- One of four points by which a crane lifts a 2.3 t crawler base.
- It takes a 2 t bow shackle: pin 16 mm, jaw 21 mm.
- It stands on the upright front face of a box beam. Datum: the beam's top face.
- Behind that face, the beam's 6 mm top flange lies at 0 to 6 mm down. The 8 mm upper wall of a tube through the beam lies at 69 to 77 mm down. Between them the face is only 6 mm plate.
- A machine is later set down 20 mm above the beam's top, and must not touch the eye.
- Design load: 20 kN along the sling leg, up to 20° from upright in any direction.
- Outdoors, handled with gloves. Yearly need: 800.

The thin face must not take the eye's moment alone. So the eye's back is 77 mm tall and bridges from the top flange to the tube's wall, pushing on the flange and pulling on the tube's wall, both edge on. Its top ends level with the beam, 20 mm clear of the machine.

A plate 15 mm thick fits the 21 mm jaw with 3 mm at each side. The hole is 20 mm for the 16 mm pin. Pin pressure is 20,000 / (16 × 15) = 83 MPa. The rim is 18 mm wide and sees 37 MPa of shear.

The hole stands 50 mm off the beam, so the weld takes 1.0 kN m. Two 6 mm fillets along the back carry that at 119 MPa. A leg leaning 20° sideways adds about 55.

S355 is laser cut to shape, with the upper edge running straight from the rim to the beam's top. The eyes are then tumbled, which breaks the edges for hands and paint.

The model, in CadQuery:

```python
"""Lifting eye. Origin in its hole, 49 mm below the beam's top face; y up, back toward -x. It bridges from the tube's upper wall to the beam's top flange; the beam's seams are ground flush under it"""

from math import acos, atan2, cos, hypot, sin
import cadquery as cq

CROSS_TOP = 547
LINER_H = 100
LINER_T = 8
WINDOW_Z = 428
LIFT_REACH = 50
LIFT_R = 28
LIFT_T = 15
LIFT_HOLE = 20
LIFT_Z = WINDOW_Z + LINER_H / 2 - LINER_T + LIFT_R

head = (-LIFT_REACH, CROSS_TOP - LIFT_Z)
lean = atan2(head[1], head[0]) - acos(LIFT_R / hypot(*head))
nose = (LIFT_R * cos(lean), LIFT_R * sin(lean))
eye = (
    cq.Workplane("XY")
    .moveTo(0, -LIFT_R)
    .threePointArc((LIFT_R, 0), nose)
    .lineTo(*head)
    .lineTo(-LIFT_REACH, -LIFT_R)
    .close()
    .moveTo(0, 0)
    .circle(LIFT_HOLE / 2)
    .extrude(LIFT_T / 2, both=True)
)

result = eye
```
